- Holds a bare platinum wire, 0.25 mm thick, straight across a buffer well so that it makes an even field through a gel.
- Datum: inner face of the well's end wall (x = 0, toward the gel positive), well floor (z = 0), centre line (y = 0).
- Wire: on the gel side, at about x = 6.6 and z = 10, covering wells that span 232.5 mm. It must lie slack and can't be glued.
- The wire arrives in a 1 mm sleeve that comes down between this part and the end wall, to about y = 119.
- Hangs from two lugs, each 20 mm wide, centred at y = ±114. Each has a rebate from x = 2 to 8, with its top at z = 56.5.
- Side walls at y = ±129.
- Lifts straight out with its lugs; handling loads only.
- Under salt buffer at 0 to 55 °C, with gas bubbles; cleaned in bleach.
- 600 a year.

Hanging a wire low in the well from two high lugs gives a U shape: a 14 mm rail on two arms 20 mm wide, matching the lugs. It is routed from 6 mm cast acrylic, which fits the rebates and leaves 2 mm behind for the 1 mm sleeve. The tops are cemented in.

At 248 mm wide it clears each side wall by 5 mm, and at 53.5 mm tall it hangs 3 mm above the floor. The inside corners have a 10 mm radius where arms meet rail.

The wire lies in a groove 3 mm wide and 1.5 mm deep, so it is protected when the blade is put down. Six 1.5 mm holes lace it without glue: the end holes at y = ±119 give a 238 mm span, and pairs at ±43 and ±37 tie it back twice on the way. Groove and holes are all cut from the same face, in one set-up.

CAD program (build123d, mm):

```python
"""Blade. A rail near the well's floor on two arms; it stands on y = 0, and the wire's groove is in the face at z = 0.

Here x runs across the well, y runs up from the lower edge, 3 above the well's floor, and z runs from the gel side toward the end wall.
LEDGE_Z, BLADE_Z and WIRE_Z are heights from a level 19 below the well's floor.
"""

from build123d import *

SHEET = 6
ON_BASE = (Align.CENTER, Align.MIN)
LEDGE_Z = 74
ARM_W, REBATE = 20, 1.5  # the blade's arms are cemented in rebates under the bar's lugs
BLADE_W = 248
BLADE_Z = 22
RAIL_H = 14
BLADE_R = 10
WIRE_Y = 119
WIRE_Z = 29
WIRE_HOLE = 1.5
GROOVE_W, GROOVE_DEPTH, STITCH_Y, STITCH_L = 3, 1.5, 40, 6  # the wire lies slack in a groove, laced through the rail twice
WIRE_HOLES = [WIRE_Y, *[y + side * STITCH_L / 2 for y in (STITCH_Y, -STITCH_Y) for side in (1, -1)], -WIRE_Y]

height = LEDGE_Z + REBATE - BLADE_Z
with BuildPart() as blade:
    with BuildSketch():
        Rectangle(BLADE_W, height, align=ON_BASE)
        with Locations((0, RAIL_H)):
            RectangleRounded(BLADE_W - 2 * ARM_W, 2 * height, BLADE_R, align=ON_BASE, mode=Mode.SUBTRACT)
    extrude(amount=SHEET)
    with Locations((0, WIRE_Z - BLADE_Z)):
        Box(BLADE_W, GROOVE_W, 2 * GROOVE_DEPTH, mode=Mode.SUBTRACT)
        with Locations([(x, 0) for x in WIRE_HOLES]):
            Hole(WIRE_HOLE / 2)

result = blade.part
```
